- Back plate of an operator's console; the machine is pushed by its two grips.
- Datum: the console's middle, x right, y up the plate.
- Rim and face above it share one outline: corners (±38, −100), (±82, −12), (±200, −42), (±200, 38), (±30, 98), radii 40, 45, 10, 14, 90.
- They are held by M4 screws from the front at (±132, 50), (0, 86), (0, −89), (±128, −12).
- Tiller foot behind: M5 threads at (±41, 18) and (±41, 68).
- Grip tubes, 22 across, on the back from (±160, −4) outward, drooping 10°. Push: 200 N on one grip, at x = 255.
- Lever valve behind: M5 threads at (82, 2) and (114, 2).
- Hose socket: M36 at (−88, 34).
- Regulator body, 40 × 40 with 4 mm corners, passes through at (0, −32) and must not turn.
- Air manifold in front: M4 screws at (0, 2) and (0, 14).
- 20 a year.

All the pushing goes through this plate, from the grips to the tiller's foot, so it is the console's structure and the rest is only cover. The weakest place is beside the hose socket. There the plate is about 101 tall less a 36.5 hole, and 200 N acts 167 mm further out: 33,400 N·mm over 430 mm³ is 78 MPa. S355 plate, 6.35 thick, takes that easily, and the steel grip tubes can be welded straight to it.

It is laser-cut flat to the rim's outline, 400 × 198, with no bends. Screws that come from the front into the plate get M4 threads in it, so no nuts are needed behind it. The tiller's foot and the lever valve have their own threads, so here they get 5.5 clearance holes.

The regulator's window is square, 42 × 42 with 4 mm corners. It lets the body through with 1 mm all round and keeps it from turning with its knob.

CAD program (CadQuery, mm):

```python
"""Console back."""

import cadquery as cq

T6 = 6.35
CLEAR = {4: 4.5, 5: 5.5, 6: 6.6, 8: 9, 10: 11, 12: 13}  # clearance holes
CONSOLE_HALF = [(38, -100, 40), (82, -12, 45), (200, -42, 10), (200, 38, 14), (30, 98, 90)]
CONSOLE = CONSOLE_HALF + [(-x, y, r) for x, y, r in reversed(CONSOLE_HALF)]
CONSOLE_SCREWS = [(-132, 50), (132, 50), (0, 86), (0, -89), (-128, -12), (128, -12)]
KNOB_AT = (0, -32)
LEVER_AT = (98, 2)
CONSOLE_WAY = (-88, 34)
LEVER_SCREWS = [(LEVER_AT[0] + u, LEVER_AT[1]) for u in (-16, 16)]
KNOB_BODY = (40, 40, 54)
SOCKET_THREAD = 36
FEED_AT = (0, 9)
FEED_SCREWS = [(0, -7), (0, 5)]
FOOT_SCREWS = [(x, y) for x in (-41, 41) for y in (-25, 25)]
FOOT_V = 43  # the tiller's foot, up the console's face


def plate(corners, thickness):
    """A plate through corners (x, y, radius)."""
    body = cq.Workplane("XY").polyline([c[:2] for c in corners]).close().extrude(thickness)
    for x, y, radius in corners:
        corner = cq.selectors.NearestToPointSelector((x, y, thickness / 2))
        body = body.edges("|Z").edges(corner).fillet(radius)
    return body


# lets the regulator through and keeps it from turning
knob_window = (
    cq.Workplane("XY")
    .center(*KNOB_AT)
    .rect(KNOB_BODY[0] + 2, KNOB_BODY[1] + 2)
    .extrude(T6)
    .edges("|Z")
    .fillet(4)
)

back = (
    plate(CONSOLE, T6)
    .pushPoints([(x, y + FOOT_V) for x, y in FOOT_SCREWS])
    .circle(CLEAR[5] / 2)
    .cutBlind(T6)
    .pushPoints(CONSOLE_SCREWS)
    .circle(4 / 2)  # tapped M4
    .cutBlind(T6)
    .pushPoints(LEVER_SCREWS)
    .circle(CLEAR[5] / 2)
    .cutBlind(T6)
    .pushPoints([(FEED_AT[0] + x, FEED_AT[1] + y) for x, y in FEED_SCREWS])
    .circle(4 / 2)  # tapped M4
    .cutBlind(T6)
    .pushPoints([CONSOLE_WAY])
    .circle((SOCKET_THREAD + 0.5) / 2)
    .cutBlind(T6)
    .cut(knob_window)
)

result = back
```
